Design the cover over the distance meter's electronics on the underside of a surveying telescope. It also carries a rough sight for aiming when the telescope is turned over.

Heights are from the tilt axis, toward the cover; x is across, y along the telescope.

- Body rim: 62.4 x 89 mm, 5.5 mm corners; 28 mm high beyond y = ±39, 21 mm within y = ±19, sloping between. A squeezed gasket adds 0.72 mm.
- Four M2.5 threads in the rim at x = ±25.5, y = ±39.7.
- Board 55 x 56 mm, top at 36.6 mm; plugs and leads reach 50 mm.
- Sight: 7.5 mm high, foot 28 mm long; a 2.2 mm thread-forming screw at (-7, -4), a 2.5 mm pin, 1.5 mm long, at (0, 10).
- Everything, sight included, swings within 77 mm of the tilt axis, between walls 66 mm apart.
- IP65, knocks; 3,000 a year.

The cover is a PC-ABS injection moulding with 2 mm walls, light enough not to upset the telescope's balance and tough enough for knocks.

Its open edge follows the stepped rim, 0.72 mm above it. The sides lean in from 62 mm wide at the rim to 57 mm at 50 mm height, so the shell draws easily from the mould. At the board's height there is still about 0.7 mm on each side of it. The flat top lies at 58.5 mm, which leaves 6.5 mm over the leads, and with the sight on it the height is 66 mm, well within the swing.

Four corner bosses of 8.4 mm take the screws. Their heads sink into 5.6 mm wells, on floors 1.9 mm thick, and each well opens toward its corner. The top has a pilot hole for the sight's screw, in a boss that gives it length, and a blind hole for its pin, so the sight can be turned about the pin and then fixed.

CAD program (CadQuery, mm):

```python
"""Lower cover."""

import math
import cadquery as cq

DRAFT = 1.5
FINE_DRAFT = 0.7
CLEARANCE = {2: 2.4, 2.2: 2.6, 2.5: 2.9, 2.9: 3.3, 3: 3.4}
PILOT = {2.2: 1.75, 2.9: 2.3}  # for thread-forming screws


def tan(degrees):
    return math.tan(math.radians(degrees))


def oblong(x, y, radius, z):
    """A rounded rectangle of half width x and half length y, at height z."""
    return (
        cq.Workplane(origin=(0, 0, z))
        .moveTo(-x, y - radius)
        .lineTo(-x, radius - y)
        .tangentArcPoint((radius, -radius))
        .lineTo(x - radius, -y)
        .tangentArcPoint((radius, radius))
        .lineTo(x, y - radius)
        .tangentArcPoint((-radius, radius))
        .lineTo(radius - x, y)
        .tangentArcPoint((-radius, -radius))
        .close()
        .val()
    )


def post(tip, d, length, draft=FINE_DRAFT):
    """A boss of diameter d at its tip, widening upward to the wall that carries it."""
    return cq.Solid.makeCone(d / 2, d / 2 + length * tan(draft), length, cq.Vector(*tip), cq.Vector(0, 0, 1))


def corners_of(size):
    return [(u * size[0] / 2, v * size[1] / 2) for u in (-1, 1) for v in (-1, 1)]


CORE_Z = 28
CORE_WAIST = 21
CORE_SEAM = [(-60, CORE_Z), (-39, CORE_Z), (-19, CORE_WAIST), (19, CORE_WAIST), (39, CORE_Z), (60, CORE_Z)]  # (y, z)
SHELL_SCREWS, SHELL_SCREW_SEAT = (51, 79.4), CORE_Z + 2.6
SHELL = [(20, 31.1, 44.5, 5.5), (30, 30.7, 43.9, 5.7), (40, 29.8, 41.7, 6.2), (50, 28.4, 37.8, 7)]  # z, half width, half length, corner
SHELL_TOP, SHELL_EDGE, SHELL_WALL = 58.5, 8, 2
SHELL_LIFT = 0.72
SIGHT_SCREW = (-7, -4)
SIGHT_PIN, SIGHT_PIN_D, SIGHT_PIN_L = (0, 10), 2.5, 1.5  # a rough sight is set about this pin, and its screw then holds it


def over_seam(lift=0):
    points = [(y, z + lift) for y, z in CORE_SEAM] + [(60, 80), (-60, 80)]
    return cq.Workplane("YZ").polyline(points).close().extrude(50, both=True)


def shell_body(inset=0):
    z, x, y, corner = SHELL[-1]
    rounding = [
        (
            z + (SHELL_TOP - z) * math.sin(t) / math.sin(1.5),
            x - 1.2 * math.sin(t) - (SHELL_EDGE - 3) * (1 - math.cos(t)),
            y - 3 * math.sin(t) - SHELL_EDGE * (1 - math.cos(t)),
            corner + t,
        )
        for t in (0.375, 0.75, 1.125, 1.5)
    ]

    def squash(h):
        if inset and h == SHELL[0][0]:
            return h - 1
        return h if h <= z else z + (h - z) * (SHELL_TOP - inset - z) / (SHELL_TOP - z)

    side, top = [
        cq.Solid.makeLoft([oblong(x - inset, y - inset, r - inset, squash(h)) for h, x, y, r in rows])
        for rows in (SHELL, SHELL[-1:] + rounding)
    ]
    return cq.Workplane(obj=side).union(cq.Workplane(obj=top))


def shell_room():
    room = shell_body(SHELL_WALL)
    for x, y in corners_of(SHELL_SCREWS):
        room = room.cut(post((x, y, CORE_Z - 2), 8.4, 34, 0.6))
    return room.cut(post((*SIGHT_SCREW, 52), 4.8, 8)).cut(post((*SIGHT_PIN, 55.2), 5.4, 5))


def corner_scoops():
    """Opens the screws' wells toward the cover's corners."""
    c, s = math.cos(math.radians(57)), math.sin(math.radians(57))
    x, y = SHELL_SCREWS[0] / 2, SHELL_SCREWS[1] / 2
    low = SHELL_SCREW_SEAT + 2
    profile = (
        cq.Sketch()
        .polygon([(2.5, low), (3, SHELL_TOP), (-3, SHELL_TOP), (-2.5, low), (2.5, low)])
        .vertices("<Y")
        .fillet(2.4)
    )
    return (
        cq.Workplane(cq.Plane(origin=(x, y, 0), xDir=(-s, c, 0), normal=(c, s, 0)))
        .placeSketch(profile)
        .extrude(8, taper=-2)
        .mirror("YZ", union=True)
        .mirror("XZ", union=True)
    )


cover = shell_body().intersect(over_seam(SHELL_LIFT)).cut(shell_room())
for x, y in corners_of(SHELL_SCREWS):
    cover = cover.cut(post((x, y, SHELL_SCREW_SEAT), 5.6, 30, 0.6))
    cover = cover.cut(cq.Workplane(origin=(x, y, 26)).circle(CLEARANCE[2.5] / 2).extrude(6))
cover = cover.cut(corner_scoops())

pin_r, pin_depth = (SIGHT_PIN_D + 0.1) / 2, SIGHT_PIN_L + 0.3
cover = cover.cut(
    cq.Workplane(origin=(*SIGHT_SCREW, SHELL_TOP + 1)).circle(PILOT[2.2] / 2).extrude(-6.5)
).cut(
    cq.Solid.makeCone(
        pin_r, pin_r - pin_depth * tan(DRAFT), pin_depth, cq.Vector(*SIGHT_PIN, SHELL_TOP), cq.Vector(0, 0, -1)
    )
)

result = cover
```
